A robot's skirt and hip drape are held at the top by a band round its waist. The band has to open and close by hand, without tools, each time the clothes are washed.

It goes round a plastic drum, 60 mm high, with a radius of 103 mm. The drum flares out near the top and ends in a rim of 110 mm radius. The torso begins there. The tops of skirt and drape lie between band and drum, and are sewn to the band. Below the drum the skirt spreads over a wire frame, which bears the weight of the clothes and so keeps the band from sliding down. A decorative cord is tied over the lower part.

If somebody steps on the hem, the closure may have to hold 50 N. 40 bands a year.

The band is a strip of 1 mm belting, cut flat, stiff enough to stand upright on its edge. It is 61 mm high, so it covers the drum from its foot up to the torso.

Its inside radius is 110 mm, the same as the drum's rim. The rim supports the top edge, and the 7 mm above the drum's smaller radius takes the layers of cloth.

The strip is about 750 mm long. It goes once round and laps 53 mm over its own start. That lap takes hook-and-loop tape 46 mm long and 50 mm wide, or 23 cm². At a cautious 5 N/cm² in shear it holds 115 N, twice the tug.

The closed tape is 1.5 mm thick, so the lap runs 2.5 mm further out than the first turn. The last quarter of the turn leads it gradually outward, and the rest of the turn follows the drum's rim.

CAD program (build123d, mm):

```python
"""Waistband."""

from build123d import *

WAIST_Z = 724
DRUM_RIM_R = 110
DRUM_TOP = 786
CLOTH_T = 1
BAND_R = DRUM_RIM_R
BAND_LOW = WAIST_Z + 1
BAND_LAP = 27
TAPE = (46, 50, 1.5)
UP = (0, 0, 1)
LAP_STEP = CLOTH_T + TAPE[2]


def band_line(lift):
    """The waistband's inside, or a line lift further out: once round from +x, and on over its own start."""
    r, lap_r, flat = BAND_R + lift, BAND_R + LAP_STEP + lift, CLOTH_T
    arc = lambda radius, start, end, centre=(0, 0): Edge.make_circle(radius, Plane(centre), start, end)
    return [arc(r, 0, 270), Edge.make_line((0, -r), (LAP_STEP + flat, -r)), arc(r - flat, 270, 360, (LAP_STEP + flat, -flat)), Edge.make_line((lap_r, -flat), (lap_r, 0)), arc(lap_r, 0, BAND_LAP)]


inner, outer = band_line(0), band_line(CLOTH_T)
ends = [Edge.make_line(inner[0] @ 0, outer[0] @ 0), Edge.make_line(inner[-1] @ 1, outer[-1] @ 1)]
with BuildPart() as band:
    extrude(Face(Wire([*inner, *outer, *ends])), DRUM_TOP - BAND_LOW, dir=UP)

result = band.part
```
